- Holds the accessories of a pressure washer across its push handle: spray gun on one side, coiled hose and goggles on the other.
- Datum: the handle's centreline. Its two legs are 25.4 mm square tubes centred 120.65 mm to each side, and the bar lies against their faces.
- It hangs from a 4 mm steel wire bail that crosses it 98 mm to each side and is joined to it there.
- The gun's barrel is 32 mm in diameter. The hose coil is 32 mm wide and 22 mm thick where it hangs.
- Each side carries 2 kg, centred about 155 mm from the datum, and three times that when the cart drops off a kerb.
- Nothing may slide off sideways or snag a hand. Accessories lift off upward.
- Nothing may reach beyond 200 mm from the datum.
- Outdoor use; 50,000 a year.

The load hangs outside the handle's legs, 57 mm beyond the bail. That gives 19.6 N × 57 mm = 1.1 N·m. In 5 mm wire the stress is about 91 MPa, or 273 MPa in a kerb drop, below the 355 MPa yield of S355. Wire of 4 mm would reach about 530 MPa and stay bent.

One length of wire does the whole job. It runs straight across and turns up at 176 mm on each side, leaving 40 mm between leg and upturn for the 32 mm gun or hose. The upturns rise 43.5 mm above the bar, higher than the barrel, so neither load rolls off.

Both bends have the same 8 mm radius, so the wire former needs one tool. The bar is resistance-welded to the bail and zinc plated afterwards, which covers the welds too. Bought vinyl caps blunt the two ends.

The model, in FreeCAD:

```python
"""Rack bar."""

import math

import FreeCAD as App
import Part
from FreeCAD import Vector

WIRE = 5
WIRE_BEND = 8
HOOK_Y = 176
HOOK_H = 46

bend_y = HOOK_Y - WIRE_BEND
mid_y = bend_y + WIRE_BEND * math.sin(math.radians(45))
mid_z = WIRE_BEND - WIRE_BEND * math.cos(math.radians(45))

start = Vector(0, -HOOK_Y, HOOK_H)
left_top = Vector(0, -HOOK_Y, WIRE_BEND)
left_bottom = Vector(0, -bend_y, 0)
right_bottom = Vector(0, bend_y, 0)
right_top = Vector(0, HOOK_Y, WIRE_BEND)
end = Vector(0, HOOK_Y, HOOK_H)

path = Part.Wire([
    Part.LineSegment(start, left_top).toShape(),
    Part.Arc(left_top, Vector(0, -mid_y, mid_z), left_bottom).toShape(),
    Part.LineSegment(left_bottom, right_bottom).toShape(),
    Part.Arc(right_bottom, Vector(0, mid_y, mid_z), right_top).toShape(),
    Part.LineSegment(right_top, end).toShape(),
])

profile = Part.Wire([Part.makeCircle(WIRE / 2, start, Vector(0, 0, 1))])
result = path.makePipeShell([profile], True, False)
Part.show(result)
```
